When a robot's carriage nears the end of its rail, an inductive switch must see it early enough to brake. The carriage arrives at 1.1 m/s, needs about 17 mm to stop, and meets a buffer when its edge is 23 mm from the switch's middle. The switch looks upward, has a face 17 mm wide, senses any metal at 8 mm and should have a gap of 4 mm. Measured from the plane 4 mm above that face, the carriage's 12 mm thick edge has two M4 threads, 16 and 30 mm up and 1.5 mm to one side of the switch's middle. The same part is used three times in each robot, 900 a year, once on a motor shelf with the same pair of threads.

An angle of sheet is enough: one leg is screwed to the carriage's edge, the other reaches out over the switch. The reaching leg is 50 mm long. Its tip is over the switch's middle when the carriage's edge is still 50 mm away, which is 27 mm before the buffer. Braking takes 17 mm, so if the switch answers there, 10 mm remain for the control's reaction, or 9 ms at full speed.

The screwed leg is 37 mm high, with 4.5 mm holes at 16 and 30 mm; two screws keep the dog from turning. I make it 12 mm wide, flush with the carriage's plate. It lies within the switch's 17 mm face, by 1 mm on one side and 4 mm on the other, but so narrow a strip shortens the switch's range. The 8 mm hold for a target 24 mm square; half that width costs about a quarter, which leaves 6 mm, or 4.8 mm with a fifth off for the switch's own scatter. That is still more than the gap of 4 mm, but not by much: a weak switch may answer only when the strip covers its whole face, with the tip 8.5 mm past the middle. Then 1.5 mm of the 10 mm remain, or 1.4 ms. So the first dog should be tried over its switch before the batch is cut, also for where its tip is seen; if that is too late for the control, the reaching leg must be longer.

It is laser-cut from 2 mm DC01 and folded once, with a 2 mm inside radius. Zinc plating protects it and adds next to nothing to the thickness, so the gap holds.

The model, in OpenSCAD:

```openscad
// Limit dog. From its corner: x along the leg that the switch sees, z up the leg that is screwed on.

$fn = 96;

eps = 0.01;

CLEAR = 4.5;  // M4, ISO 273 medium
SHEET_T = 2;
DOG_L = 50;
DOG_W = 12;
DOG_H = 37;
DOG_SCREWS = [16, 30];

// A rectangle from the origin, with its corner there rounded.
module rounded_corner(l, h, radius) {
    hull() {
        translate([radius, radius]) circle(radius);
        translate([radius, 0]) square([l - radius, h]);
        translate([0, radius]) square([l, h - radius]);
    }
}

// The section of bent sheet, with the inside radius of the bend.
module folded(l, h, t, radius) {
    difference() {
        rounded_corner(l, h, radius + t);
        translate([t, t]) rounded_corner(l, h, radius);
    }
}

module screw_holes(heights, d, depth) {
    for (z = heights)
        translate([-eps, 0, z])
            rotate([0, 90, 0])
                cylinder(d = d, h = depth + 2 * eps);
}

difference() {
    rotate([90, 0, 0])
        linear_extrude(DOG_W, center = true)
            folded(DOG_L, DOG_H, SHEET_T, SHEET_T);
    screw_holes(DOG_SCREWS, CLEAR, SHEET_T);
}
```
